This part covers a drone's camera and takes a fall on its back: 50 N down on its top at y −48.6. We make 10,000 a year.

Datum: the craft's centreline, y negative forward, z = 0 at the underside of a 2.5 mm deck sheet.
- Two prongs of the sheet run forward from y −38, inner edges at x ±12, top edges bevelled 0.3. The part enters from the front.
- M2 screws come down through the sheet at (±13.7, −35.2) into brass bushes that this part must hold still. Each has a knurled spigot, 3.0 across and 1 long, and a collar that seats at z −1.2.
- The camera, 19 wide, pivots at y −43.7, z −6.2 and tilts to 25° up. Its 18.8 square filter stands 17.4 ahead of the pivot, centred 2.3 below it.
- The camera's floating carrier may rise 0.3 mm. Its cups top out at z −1.5 round the screws, its arms at z −3.2 beside the pivot, x 9.5 to 12.5.
- Posts stand under the prongs at (±14.5, −51.7), in soft collars 6.8 across that reach up to the sheet. Their screws' heads, 3.5 across and 1.4 high, lie on top of it.

A thin shell that meets the ground, with grooves and press seats, suits die casting at this volume. I use A380 with 1.1 walls, painted.

The section is a faceted arch, 13 wide at the roof and 25.4 just above the sheet, with its roof at z 10 over the tilting filter and the facets' lower corners at z 6.9. With both 0.5 lower, the filter's top corners at 25° stand 0.1 under the sloping facets, and the carrier's rise of 0.3 knocks them on the hood. At these heights they stand 0.5 under the facets, and 0.27 when the carrier is fully up.

Each side grips a prong in a groove 2.9 high, which leaves 0.4 for paint and sheet scatter. Below is a rail 1.2 thick. Above, the wall laps the prong by 0.7, of which 0.4 lands on the flat past the bevel. In a fall these ledges pass the load to the sheet, but the screws draw the rails up against its underside and leave the ledges up to 0.4 clear. With that gap empty, each rail carries 25 N at 11.35 ahead of the edge of the bush's collar, which is 4.1 across: 284 Nmm on 5.4 × 1.2² / 6 = 1.3 mm³ gives 219 MPa, over A380's yield of about 160, so the rails can bend for good. So once the screws are tight, the gap over each prong is filled from outside with epoxy paste from y −42 to −49, and the sheet takes the load at once. The load comes 3.1 ahead of the paste's middle, so on 7 × 0.4 = 2.8 mm² the paste bears at most 25 / 2.8 × (1 + 6 × 3.1 / 7) = 33 MPa, and filled epoxy stands 60 or more. The price is that the hood no longer slides off: to change it, the paste must be cut out. Lead-ins at the back of the grooves help it slide on.

The rails have 2.9 holes, 0.1 under the knurl, so the bushes press in and stand still while the screws are driven. The rails' undersides stop the cups after 0.3. Two pips, 1.7 long, stop the arms at the same rise.

The model, in CadQuery:

```python
"""Hood. Here the underside of the deck sheet lies at z = 28.5, not at z = 0."""

import cadquery as cq

PLATE_TOP, PLATE_T = 31, 2.5
PLATE_UNDER = PLATE_TOP - PLATE_T
HOOD_SCREW = (13.7, -35.2)
HOOD_TOP, HOOD_WALL, RAIL_T = 38.5, 1.1, 1.2
SHEET_PLAY, LEAD_IN = 0.4, 0.5  # a groove on the plate takes sheet of 2.7, with paint and scatter
HOOD_LEDGE = PLATE_TOP + SHEET_PLAY  # the side walls lap over the plate's prongs, which take a knock from above through epoxy paste in the gap
HOOD_SECTION = [(6.5, HOOD_TOP), (11, 35.4), (12.65, HOOD_LEDGE + 0.5), (12.7, HOOD_LEDGE), (11.75, HOOD_LEDGE)]  # the facets clear the filter at 25 degrees up, with the yoke risen
HOOD_FRONT, HOOD_BACK, HOOD_SKIRT = -61, -31.5, -48.6
HOOD_PLAN = [(6.8, HOOD_FRONT), (13, -54.5), (13, -40.8), (10.2, -39.6), (6.8, HOOD_BACK)]
RAIL_UNDER, RAIL_IN, RAIL_OUT, RAIL_FRONT, HOOD_EAVE = PLATE_UNDER - RAIL_T, 11, 16.4, -48, 33.5
HOOD_PROFILE = [(HOOD_FRONT, HOOD_TOP), (HOOD_FRONT, HOOD_EAVE), (-56, HOOD_EAVE), (HOOD_SKIRT, PLATE_TOP), (RAIL_FRONT, PLATE_UNDER), (RAIL_FRONT, RAIL_UNDER), (HOOD_BACK, RAIL_UNDER), (HOOD_BACK, HOOD_TOP)]
PIVOT = (0, -43.7, 22.3)
ARM_R = 3
YOKE_RISE = 0.3
SPIGOT_D = 3
KNURL_BITE = 0.1


def both_sides(half):
    """An outline that is symmetric about x = 0, from its left half."""
    return [*half, *((-x, y) for x, y in reversed(half))]


HOOD_SCREWS = both_sides([HOOD_SCREW])


def hood_section(inset):
    (x0, z0), (x1, z1), *ledge, (x2, z2) = HOOD_SECTION
    return [(x0 - 0.3 * inset, z0 - inset), (x1 - 0.85 * inset, z1 - 0.55 * inset), *ledge * (not inset), (x2 - inset, z2), (x2 + 0.05 - inset * 0.85, RAIL_UNDER)]


wall = [*both_sides(hood_section(0)[::-1]), *both_sides(hood_section(HOOD_WALL)[::-1])[::-1]]
profile = cq.Workplane("YZ").polyline(HOOD_PROFILE).close().extrude(RAIL_OUT, both=True)
outline = both_sides(HOOD_PLAN)
plan = (
    cq.Workplane("XY", origin=(0, 0, RAIL_UNDER))
    .placeSketch(cq.Sketch().polygon([*outline, outline[0]]).vertices("<Y or >Y").fillet(1))
    .extrude(HOOD_TOP - RAIL_UNDER, taper=1.5)
)
hood = (
    cq.Workplane("XZ", origin=(0, HOOD_FRONT, 0))
    .polyline(wall)
    .close()
    .extrude(HOOD_FRONT - HOOD_BACK)
    .edges("|Y")
    .filter(lambda e: e.Center().z > HOOD_EAVE)
    .fillet(0.8)
    .intersect(profile)
    .intersect(plan)
)

# A rail under each prong of the plate, with the seat for a bush and a stop over the yoke's arm
rail = (
    cq.Workplane("XY", origin=(RAIL_IN, RAIL_FRONT, RAIL_UNDER))
    .box(RAIL_OUT - RAIL_IN, HOOD_BACK - RAIL_FRONT, RAIL_T, centered=False)
    .edges("|Z and (>X or >Y)")
    .fillet(1)
)
stop = (
    cq.Workplane(cq.Plane(origin=(RAIL_IN + 1, PIVOT[1] + 0.2, RAIL_UNDER), xDir=(1, 0, 0), normal=(0, 0, -1)))
    .placeSketch(cq.Sketch().rect(2, 2).vertices().fillet(0.4))
    .extrude(RAIL_UNDER - PIVOT[2] - ARM_R - YOKE_RISE, taper=3)
)
rail = rail.union(stop)
hood = hood.union(rail).union(rail.mirror("YZ"))

seats = (
    cq.Workplane("XY", origin=(0, 0, PLATE_UNDER))
    .pushPoints(HOOD_SCREWS)
    .circle((SPIGOT_D - KNURL_BITE) / 2)
    .extrude(-RAIL_T)
)
hood = hood.cut(seats)

# Lead-in for the prongs, on the rails and under the ledges
for x, y, z, run, rise in (
    (RAIL_IN, HOOD_BACK, PLATE_UNDER, 1, -LEAD_IN / 2),
    (HOOD_SECTION[-1][0], HOOD_PLAN[3][1], HOOD_LEDGE, 2.5, LEAD_IN),
):
    wedge = (
        cq.Workplane("YZ", origin=(x, 0, 0))
        .polyline([(y - run, z), (y, z), (y, z + rise)])
        .close()
        .extrude(RAIL_OUT - x)
    )
    hood = hood.cut(wedge).cut(wedge.mirror("YZ"))

result = hood
```
